We need the outer half of the left side wall of a clean bench: its outside face and all four edges. A flat 1.2 mm inner sheet closes it, lying inside the edges and flush with them, 80 mm from the outside face.

Datum: bottom rear corner, outside face.
- Outline: rear edge upright, 920 high; top 624 deep; bottom 737 deep; front edge straight, so it leans back 7°.
- Window: 378 mm square, centred 382 forward and 321 up.
- Hinge on top: two M5 screws, 609 forward, 33 and 63 in from the outside face.
- Stand below: two M8 screws from underneath, 100 and 600 forward, 20 in.

Nobody can reach inside once the wall is closed. The wall passes up to 1,300 N down to the stand. It is wiped with ethanol. We build 600 a year.

At 600 a year a laser-cut blank and a press brake beat any press tool. I take DC01 at 1.2 mm, powder coated. At the window's top edge the face is still 296 mm wide, so 1,300 N makes only 1,300 / (296 x 1.2) = 3.7 MPa even without the edges. Stiffness matters more than strength.

All four edges are therefore turned in as 80 mm flanges, which meet at the corners for welding and make a stiff pan. The lower front corner is sharp, 83°. There the bottom bend stops 13 mm short, so that the brake's punch has room beside the front flange.

Since the wall is closed for good, the threads must be captive. The top flange has 6.4 mm holes for self-clinching M5 nuts, and the bottom one 10.5 mm holes that centre the collars of M8 weld nuts.

The model, in build123d:

```python
"""Left skin. The brief's datum, the bottom rear corner of the outside face, is at (-730, 0, 665); forward is -y, up is +z, and in from the outside face is +x."""

from itertools import pairwise
from math import radians, tan
from build123d import *

WIDTH, DEPTH, HEIGHT = 1460, 737, 1585
WALL = 80
BASE = 665
SLOPE = 7  # of the front, degrees
T, R = 1.2, 1.2  # sheet and inner bend radius
GAP = 0.1  # at welded edges
RELIEF = 13  # under the walls' sharp corner, room for the brake's punch
WINDOW, WINDOW_Y, WINDOW_Z = 378, -382, 986
SEAM = 1.5
HINGE_X = 682
LEAF_HOLES = (15, 16)
TUBE = 40
TUBE_WALL = 1.5
STAND_D = 700
END_X = (WIDTH - TUBE) / 2
TOP_BOLT = 250
CLINCH = {3: 4.2, 4: 5.4, 5: 6.4, 6: 8.7}  # for self-clinching nuts
COLLAR = {8: 10.5, 12: 14.8}  # for the centring collars of DIN 929 weld nuts
GROMMET = 20
SIDES = (1, -1)  # right, left
DOWN = (Align.CENTER, Align.CENTER, Align.MAX)


def front(z):
    return -DEPTH + (z - BASE) * tan(radians(SLOPE))


def on(point, normal, x_dir=None):
    return Plane(point, x_dir=x_dir, z_dir=normal).location


def grid(place, x, y, z=0):
    return [place * Pos(i * x, j * y, z) for i in SIDES for j in SIDES]


FRONT = Pos(0, front(HEIGHT), HEIGHT) * Rot(90 - SLOPE, 0, 0)  # y up the slope, z out of it
WINDOWS = [on((s * (WIDTH - WALL) / 2, WINDOW_Y, WINDOW_Z), (1, 0, 0), (0, 1, 0)) for s in SIDES]
INLET = on(((WIDTH - WALL) / 2, 0, BASE + 41), (0, 1, 0), (-1, 0, 0))
PLATE_HOLES = grid(Pos(), 27, 29)
PLATE_SCREWS = [INLET * p for p in PLATE_HOLES]
GROMMETS = [FRONT * Pos(p) for p in (((WIDTH - WALL) / 2, -200), (245, -295), (200, -260))]  # to the wall, the blowers and the lamps
INTERLOCK = FRONT * Pos(685, -380)
HINGES = [Pos(s * HINGE_X, front(HEIGHT) - SEAM / 2, HEIGHT) for s in SIDES]
LEAVES = HINGES + [h * Rot(0, 0, 180) for h in HINGES]  # on the walls, then on the cover
HINGE_SCREWS = [leaf * Pos(s * LEAF_HOLES[0], LEAF_HOLES[1]) for leaf in LEAVES for s in SIDES]
TOP_BOLTS = [on((s * END_X, k * TOP_BOLT - STAND_D / 2, BASE - TUBE_WALL), (0, 0, -1)) for s in SIDES for k in SIDES]


def holes(places, d, depth=4):
    with Locations(*places):
        Hole(d / 2, depth)


def cutout(places, length, width, r=3, depth=4):
    with BuildSketch(*[Plane(p) for p in places]) as shape:
        RectangleRounded(length, width, r)
    extrude(shape.sketch, depth, both=True, mode=Mode.SUBTRACT)


def beside(points, d):
    """The line through the points, moved d to its left."""
    p = [Vector(q) for q in points]
    left = [(b - a).normalized().rotate(Axis.Z, 90) for a, b in pairwise(p)]
    return [q + (u + v) * d / (1 + u.dot(v)) for q, u, v in zip(p, left[:1] + left, left + left[-1:])]


def folded(points, length, plane=Plane.YZ, t=T, radii=None):
    """A sheet bent along the points, with the metal on their left."""
    with BuildPart() as sheet:
        with BuildSketch(plane):
            with BuildLine():
                FilletPolyline(beside(points, t / 2), radius=[r + t / 2 for r in radii or [t] * (len(points) - 2)])
            trace(line_width=t)
        extrude(amount=length / 2, both=True)
    return sheet.part


WALL_OUTLINE = [(0, BASE), (0, HEIGHT), (front(HEIGHT), HEIGHT), (-DEPTH, BASE)]


def wall_outline(inset):
    return beside([WALL_OUTLINE[-1], *WALL_OUTLINE, WALL_OUTLINE[0]], inset)[1:-1]


side = -1

root, inner = wall_outline(T + R), wall_outline(T + GAP)
with BuildPart() as pan:
    with BuildSketch():
        Polygon(*root, align=None)
    extrude(amount=T)
    for (a, b), (c, d), relief in zip(pairwise(root + root[:1]), pairwise(inner + inner[:1]), (0, 0, 0, RELIEF)):
        way = (b - a).normalized()
        a += way * relief
        across = way.rotate(Axis.Z, -90)
        bend = folded([(-T, 0), (T + R, 0), (T + R, WALL)], (b - a).length, Plane((a + b) / 2, across, -way))
        add(bend.split(Plane(a, z_dir=across)))
        with Locations(on((c + d) / 2 + across * (GAP + T / 2) + (0, 0, WALL), (0, 0, 1), way)):
            Box((d - c).length, T, WALL - T - R, align=DOWN)
with BuildPart() as wall:
    add(Plane.YZ.offset(-WIDTH / 2) * pan.part)
    if side > 0:
        mirror(about=Plane.YZ, mode=Mode.REPLACE)
        cutout([INLET], 48, 38)
        holes(PLATE_SCREWS, CLINCH[4])
        holes(GROMMETS[:1], GROMMET)
        cutout([INTERLOCK], 14, 32, 0.5)
    cutout(WINDOWS, WINDOW, WINDOW, R, WALL)
    holes(HINGE_SCREWS[:4], CLINCH[5])
    holes(TOP_BOLTS, COLLAR[8])

result = wall.part
```
